A drone's polyethylene spray tank hangs by four blind rivet nuts in its roof, and the 3 mm wall is too thin for them alone. Design the reinforcement that goes under each nut.

The roof is flat there, with a 12 mm hole. Take its outer face as z = 0. The M5 rivet nut has a closed end, a 7 mm body and a 10 mm flat head with a seal under it, and grips 5 to 7 mm of material; when set, it bulges inside the tank and pulls up on whatever it grips. A 28 mm wide metal hanger foot is bolted down on the nut's head. The piece must be joined to the tank without a leak and without glue, which doesn't hold on this plastic.

Each point carries about 60 N when the full drone pulls up hard. Pesticide inside, spray mist outside. 400 a year.

Only welding joins polyethylene reliably, so the piece is HDPE like the tank. Spin welding needs a round part, and a round part is quickly turned from bar.

- **Flange:** 32 mm across and 3 mm thick, welded to the roof. With the 3 mm spigot below it the nut grips 6 mm, the middle of its range.
- **Spigot:** 11.8 mm, to centre the piece in the 12 mm hole while it spins, with a small chamfer to lead it in.
- **Bore:** 7 mm right through for the nut's body.

The nut pulls the disc upward and the tank hangs from the weld. If the whole flange face outside the hole fuses, that is π / 4 × (32² - 12²) = 691 mm², so 60 N makes 0.09 MPa. The width also spreads the load into the thin roof.

CAD program (CadQuery, mm):

```python
"""Nut seat."""

import cadquery as cq

TANK_WALL = 3
NECK_FLANGE_T = 3
NECK_PLAY = 0.2
RIVET_NUT_D = 7
NUT_SEAT_D, NUT_SEAT_HOLE = 32, 12  # a welded disc doubles the wall under each nut


def weld_end(hole, flange):
    """Spigot and flange of a spin-welded fitting; the flange lies on z = 0."""
    spigot = (hole - NECK_PLAY) / 2
    return [(spigot - 0.5, -TANK_WALL), (spigot, 0.5 - TANK_WALL), (spigot, 0), (flange / 2, 0), (flange / 2, NECK_FLANGE_T)]


result = (
    cq.Workplane("XZ")
    .polyline([*weld_end(NUT_SEAT_HOLE, NUT_SEAT_D), (RIVET_NUT_D / 2, NECK_FLANGE_T), (RIVET_NUT_D / 2, -TANK_WALL)])
    .close()
    .revolve(360, (0, 0, 0), (0, 1, 0))
)
```
